This plate bolts a weld gun's cable flange to the robot. Datum is the tool flange's centre, with y and z in its face.

**Robot side:** ISO 9409-1-125-6-M10, a 160 mm face with six M10 on 125, the first at 30° from y. A 10 mm dowel sits at (31.3, 54.1). The 80 mm recess takes a centring ring of 79.96 mm, which this plate must hold.

**Gun side:** two posts, each 90 × 20 mm, centred at y = 36, z = ±84. Each has M8 threads at y = 6 and 66 and an 8 mm dowel between them. A cable winds round the posts, so no screw heads may stand out there beyond those of the six M10.

The wrist's peak is 1,850 N m across the plate. Spatter and water. 400 a year.

The peak is worst when it tips the posts along y. Each takes 925 N m between its outer screw and its far edge, 75 mm apart, so that screw pulls with 12.3 kN. It stands 53 mm outside the nearest M10, so the plate bends with 650 N m. Over the post's 90 mm width, 15 mm of plate has a modulus of 3,375 mm³, so the stress is about 190 MPa. 6061-T6 yields at about 275 MPa, so it would take that now and then, at a third of the mass of steel out at the wrist.

It would not take it for life. The peak comes back as the wrist starts and stops, and over many millions of moves 6061-T6 bears only about 95 MPa, half of what the plate sees. It could crack and drop the gun. So the plate is of 42CrMo4, quenched and tempered, which bears over 400 MPa in the same way, with its open faces painted against the water. It weighs 3.9 kg, 2.6 kg more than in aluminium.

The outline is 206 × 210 mm, milled from plate that is bought quenched and tempered, as a laser would leave this steel with a hard edge that cracks easily. The holes that locate are then bored. The four post screws enter from the robot's side, in counterbores 9 mm deep that swallow their 8 mm heads, so the face lies flat on the tool flange.

The centre is bored through to 79.90, which grips the ring by 0.06 mm. The robot's dowel is gripped too, at 9.97, and stays with the plate when the gun comes off. The post dowels slide in 8.03 mm holes.

The part in FreeCAD (millimetres):

```python
"""Upper flange plate. The origin is the wrist centre, so the tool flange's face lies at x = 200 and the gun's side at x = 215."""

import math
import FreeCAD as App
import Part
from FreeCAD import Vector

CLEARANCE = {3: 3.4, 4: 4.5, 5: 5.5, 6: 6.6, 8: 9, 10: 11, 12: 13.5, 16: 17.5, 20: 22}
COUNTERBORE = {5: 10, 6: 11, 8: 15, 10: 18, 12: 20, 16: 26}


def polar(d, count, start=0):
    return [spoke(d / 2, start + 360 * k / count) for k in range(count)]


def spoke(radius, angle):
    return radius * math.cos(math.radians(angle)), radius * math.sin(math.radians(angle))


def grid(xs, ys):
    return [(x, y) for x in xs for y in ys]


B_LEN = 200  # tool flange from the wrist centre
GUN_CLOCK = 60  # degrees from y to the robot's dowel
SLIP = 0.04
PRESS = 0.03  # between a hub and what is pressed into it
DOWEL = (8, 20)  # ISO 2338: pressed into one piece, a sliding fit in the other
DOWEL_SLIP = 0.03  # on the sliding hole
FLANGE_RECESS = (80, 8)
FLANGE_PCD = 125
FLANGE_DOWEL = (10, 20)
FLANGE_DOWEL_AT = spoke(FLANGE_PCD / 2, GUN_CLOCK)
UPPER_PLATE_T = 15  # of 42CrMo4, quenched and tempered, as the wrist's peak would tire aluminium; open faces painted
FLANGE_PLATE = [(103, 105, 14), (-103, 105, 90), (-103, -105, 90), (103, -105, 14)]  # y, z, corner radius
FLANGE_BOLTS = polar(FLANGE_PCD, 6, 30)  # M10
CENTRING_RING = (FLANGE_RECESS[0], 60, 20)
CENTRING_SEAT = CENTRING_RING[0] - SLIP - 2 * PRESS
POST_Y = 36
POST_Z = 84
POST_SPOTS = grid((POST_Y - 30, POST_Y + 30), (-POST_Z, POST_Z))  # M8, heads sunk into the tool flange's side
POST_DOWELS = [(POST_Y, z) for z in (-POST_Z, POST_Z)]


def rod(spot, d, start=-1, end=UPPER_PLATE_T + 1):
    """A cylinder along x at spot (y, z); start and end are measured from the tool flange's face."""
    y, z = spot
    return Part.makeCylinder(d / 2, end - start, Vector(B_LEN + start, y, z), Vector(1, 0, 0))


def rounded(corners, thickness):
    """A plate on the tool flange's face with (y, z) corners; the third number rounds that corner."""
    points = [Vector(B_LEN, y, z) for y, z, radius in corners]
    solid = Part.Face(Part.makePolygon(points + points[:1])).extrude(Vector(thickness, 0, 0))
    for y, z, radius in corners:
        edges = [e for e in solid.Edges if math.hypot(e.CenterOfMass.y - y, e.CenterOfMass.z - z) < 1e-4]
        solid = solid.makeFillet(radius, edges)
    return solid


holes = [rod(spot, CLEARANCE[10]) for spot in FLANGE_BOLTS]
holes += [rod(spot, CLEARANCE[8]) for spot in POST_SPOTS]
holes += [rod(spot, COUNTERBORE[8], end=9) for spot in POST_SPOTS]
holes.append(rod((0, 0), CENTRING_SEAT))
holes.append(rod(FLANGE_DOWEL_AT, FLANGE_DOWEL[0] - PRESS))
holes += [rod(spot, DOWEL[0] + DOWEL_SLIP) for spot in POST_DOWELS]

plate = rounded(FLANGE_PLATE, UPPER_PLATE_T)
for hole in holes:
    plate = plate.cut(hole)

result = plate
Part.show(result)
```
